We need the tail fin of a small robot fish, which drives it by beating 30° each way at 1.5 Hz. Distances are aft from the tail's upright pivot. A fork grips the fin's root: its cheeks are 6 mm apart, 14 mm wide outside at their aft end and 42 mm high, and run from 12 to 28 mm. Two screws cross the fork at 20 mm, 11 mm above and below the middle, inside 5 mm spacer tubes that set the gap. The fin should reach no further than 140 mm and stay within the hull's 98 mm height, so that the robot can stand on a table. Pupils will grab it, and it works in pool water; 100 a year.

A fin that bends towards its tip pushes water aft through the whole beat, and gives way when someone grabs it. Silicone does this and withstands pool water. Its long taper needs a smooth surface, so it is pressed in a two-part mould that opens on the fin's middle plane; both faces fall away from that plane.

The body starts 14 mm thick at mid-height, flush with the fork there, and about 7 mm thick at its upper and lower edges, where the cheeks stand 3 mm proud. It thins to about 2 mm at the trailing edge, 124 mm from the pivot. The outline widens from 42 mm at the root to 85 mm, inside the hull's height. Moving the water takes roughly 0.13 N m, which bends the root in the fork, squeezed to 6 mm and weakened by two 5 mm holes, at no more than 130/((42 − 10) × 6²/6) = 0.7 MPa. The taper leaves most of the bending to the thin part further aft.

The root is a tongue 6.6 mm thick. The fork squeezes it by 0.6 mm until it meets the spacers, so the grip doesn't depend on how hard the screws are tightened. Two 5 mm holes fit the spacers.

The part in CadQuery (millimetres):

```python
"""Fin. Soft, thinning toward its trailing edge."""

import cadquery as cq

KNUCKLE_Z = 21
FORK_L, FORK_W, TONGUE_Y, FORK_GAP = 28, 14, 12, 6
TONGUE_T, SPACER_D = FORK_GAP + 0.6, 5  # the fork squeezes the fin's tongue until it meets two spacers
FIN_SCREWS = [(20, 11), (20, -11)]
FIN_EDGE = [(FORK_L, 21.2), (46, 25.5), (63, 33), (78, 39.5), (94, 42.5), (107, 41), (116, 37)]  # from the pivot, half height
FIN_L = 124
FIN_SECTIONS = [(FORK_L, 14, 25), (50, 11, 31), (70, 7.5, 41), (95, 4.6, 50), (FIN_L + 1, 2.2, 56)]  # from the pivot, thickness, half height of the lens


def across(y):
    """The plane square to the hull at y."""
    return cq.Workplane("XZ", origin=(0, y, 0))


lens = cq.Solid.makeLoft([across(y).ellipse(thick / 2, half).val() for y, thick, half in FIN_SECTIONS])

outline = (
    cq.Workplane("YZ")
    .moveTo(0, -FIN_EDGE[0][1])
    .lineTo(0, FIN_EDGE[0][1])
    .lineTo(*FIN_EDGE[0])
    .spline(FIN_EDGE[1:], includeCurrent=True)
    .threePointArc((FIN_L, 0), (FIN_EDGE[-1][0], -FIN_EDGE[-1][1]))
    .spline([(y, -z) for y, z in reversed(FIN_EDGE[:-1])], includeCurrent=True)
    .close()
    .extrude(FORK_W, both=True)
)

tongue = cq.Workplane("XY", origin=(0, (TONGUE_Y + FORK_L + 1.3) / 2, 0)).box(
    TONGUE_T, FORK_L - TONGUE_Y + 0.7, 2 * KNUCKLE_Z
)

spacers = cq.Workplane("YZ").pushPoints(FIN_SCREWS).circle(SPACER_D / 2).extrude(TONGUE_T, both=True)

result = cq.Workplane(obj=lens).intersect(outline).union(tongue).cut(spacers)
```
